This part closes the space between a ceramic ring and the fixed electrode of a sealed vacuum capacitor, and carries the current between electrode and terminal. Take the electrode's seating face as zero.

The copper electrode rests there on a base 70 mm across. Its hub, 62.95 mm across, reaches 1 mm below zero and must be centred. The alumina ring is 88 mm across with a 75 mm bore, and its lower face is at +15 mm. A recess in that face, 77.6 mm across and 1.5 mm deep, takes your part and must centre on it. Stay within the ring's 88 mm.

Inside is high vacuum for life, outside is room air at up to 125 °C, and the current is 70 A rms at 13.56 MHz. Your part's joints are made in a vacuum furnace at up to 850 °C, followed by a 450 °C bake. The alumina must not crack as the joint cools. Quantity: 1,500 a year, one per capacitor.

The hard part is joining metal to alumina without cracking it. Copper shrinks more than alumina after brazing, so the copper must be soft and thin enough to yield. I use oxygen-free copper, which also suits the vacuum, and turn the edge to 1 mm.

The cup is spun from 1.21 mm sheet. At 1,500 a year a simple former is enough, and turning it from solid would cut away most of the copper. The corner is rounded to 1.9 mm at mid-sheet for spinning.

Spinning alone can't centre the neighbours, so the fits are turned. The edge is 77.55 mm across and grows into the ceramic's recess as the furnace heats. Its shoulder stays 0.2 mm clear of the ceramic's face. The floor is skimmed to a flat 1 mm seat with a 63 mm hole for the hub.

Air pushes electrode and seat inward with 3,850 mm² × 0.1 MPa = 385 N. I estimate up to 40 MPa in the seat, close to the yield of soft copper, and that must be tested.

CAD program (FreeCAD, mm):

```python
"""Bottom cup. Its edge is turned to a pilot for the ceramic, and its floor to a seat for the fixed electrode."""

import math

import FreeCAD as App
import Part
from FreeCAD import Vector

EDGE = 0.3  # edge break
SLIP = 0.05  # play of turned registers
FLOOR_Z = 15  # height of the electrode's seat in the capacitor; the cup is drawn with this seat at zero
CERAMIC_Z = 30  # height of the ceramic's lower face in the capacitor, 15 above the seat
PILOT_D = 77.6
PILOT_H = 1.5
PILOT_GAP = 0.2
SHELL_D, SHEET = 78, 1.21
SHELL_R = 1.9  # corner at the middle of the sheet, opened for spinning
SEAT_BORE, SEAT_T = 63, 1  # hole and thickness of the skimmed seat
CUP_H = CERAMIC_Z + PILOT_H - FLOOR_Z
ELECTRODE_D = 70

# centre of the corner's bends
corner_x = (SHELL_D - SHEET) / 2 - SHELL_R
corner_z = SHEET / 2 - SEAT_T + SHELL_R


def bend(radius):
    """Quarter arc of the corner, from the floor to the wall."""
    d = radius * math.sqrt(0.5)
    return Part.Arc(
        Vector(corner_x, 0, corner_z - radius),
        Vector(corner_x + d, 0, corner_z - d),
        Vector(corner_x + radius, 0, corner_z),
    ).toShape()


outer = SHELL_R + SHEET / 2
inner = SHELL_R - SHEET / 2
seat_r = ELECTRODE_D / 2 + EDGE
pilot_r = (PILOT_D - SLIP) / 2
shoulder_z = CUP_H - PILOT_H - PILOT_GAP

wall = Part.makePolygon([
    Vector(corner_x + outer, 0, corner_z),
    Vector(corner_x + outer, 0, shoulder_z),
    Vector(pilot_r, 0, shoulder_z),
    Vector(pilot_r, 0, CUP_H),
    Vector(corner_x + inner, 0, CUP_H),
    Vector(corner_x + inner, 0, corner_z),
])
floor = Part.makePolygon([
    Vector(corner_x, 0, corner_z - inner),
    Vector(seat_r, 0, corner_z - inner),
    Vector(seat_r, 0, 0),
    Vector(SEAT_BORE / 2, 0, 0),
    Vector(SEAT_BORE / 2, 0, -SEAT_T),
    Vector(corner_x, 0, corner_z - outer),
])

profile = Part.Wire([bend(outer)] + wall.Edges + [bend(inner)] + floor.Edges)
result = Part.Face(profile).revolve(Vector(0, 0, 0), Vector(0, 0, 1), 360)
Part.show(result)
```
